A 12 g geared stepper has to hang under the deck of a small robot's base, exactly 20.5 mm from the axis of a wheel 27.6 mm across that turns beside this part. Taking the motor's shaft as the datum and X square to the line between the two axes, the motor offers a 12 x 10 mm face with a 4 mm boss, 0.8 mm high, and M1.6 threads at X = ±4.5 mm; the deck offers pilots for 2 mm screws at ±10.5 mm and 1.5 mm pins at ±15 mm. The gears push with up to 17 N and twist with 85 N mm, from -30 to 85 °C, in 20,000 robots a year.

What matters here is the gears' centre distance, and a stamped plate keeps its holes in place better than a moulding and doesn't creep under the screws. DC01 steel, 1 mm thick and zinc plated, is just thicker than the motor's boss, so the boss doesn't stand out on the far side.

The plate is 36 x 11 mm: long enough for both pins, and narrow enough to stay 1.2 mm clear of the wheel. A 4.05 mm hole centres the motor. One pin has a round 1.55 mm hole, the other a slot 0.4 mm longer. The slot runs along the plate, so it takes up the scatter between the pins, while both pins still hold the plate square to the wheel. All holes are pierced at one station of the die, so their distances don't depend on how the strip is fed.

The model, in FreeCAD:

```python
"""Motor bracket. The slot for the deck's second pin runs along the plate, so both pins still set the gears' centre distance."""

import FreeCAD as App
import Part
from FreeCAD import Vector

CLEAR_D = 2.3
FIT_SLOT = 0.4  # of two close holes, one is a slot this much longer than wide, which takes up the scatter of their distance
MOTOR_BOSS_D = 4
MOTOR_SCREW_X = 4.5
PLATE_T, PLATE_L, PLATE_W, PLATE_CORNER, PLATE_SCREW_X, PLATE_PIN_X, PLATE_PIN_D, PLATE_PLAY = 1, 36, 11, 2, 10.5, 15, 1.5, 0.05


def hole_and_slot(hole, slot, d, z, deep):
    """Two close fits in a row along X: the round hole locates, and the slot only keeps the piece from turning."""
    r = d / 2
    x, y = slot
    left, right = x - FIT_SLOT / 2, x + FIT_SLOT / 2
    outline = Part.Wire([
        Part.LineSegment(Vector(left, y - r, z), Vector(right, y - r, z)).toShape(),
        Part.Arc(Vector(right, y - r, z), Vector(right + r, y, z), Vector(right, y + r, z)).toShape(),
        Part.LineSegment(Vector(right, y + r, z), Vector(left, y + r, z)).toShape(),
        Part.Arc(Vector(left, y + r, z), Vector(left - r, y, z), Vector(left, y - r, z)).toShape(),
    ])
    return [
        Part.makeCylinder(r, deep, Vector(hole[0], hole[1], z)),
        Part.Face(outline).extrude(Vector(0, 0, deep)),
    ]


PLATE_HOLES = [(0, MOTOR_BOSS_D + PLATE_PLAY), *((side * x, d) for side in (1, -1) for x, d in ((MOTOR_SCREW_X, 1.8), (PLATE_SCREW_X, CLEAR_D)))]

plate = Part.makeBox(PLATE_L, PLATE_W, PLATE_T, Vector(-PLATE_L / 2, -PLATE_W / 2, 0))
corners = [e for e in plate.Edges if e.BoundBox.ZLength > PLATE_T / 2]
plate = plate.makeFillet(PLATE_CORNER, corners)
for x, d in PLATE_HOLES:
    plate = plate.cut(Part.makeCylinder(d / 2, PLATE_T, Vector(x, 0, 0)))
for fit in hole_and_slot((PLATE_PIN_X, 0), (-PLATE_PIN_X, 0), PLATE_PIN_D + PLATE_PLAY, 0, PLATE_T):
    plate = plate.cut(fit)

result = plate
Part.show(result)
```
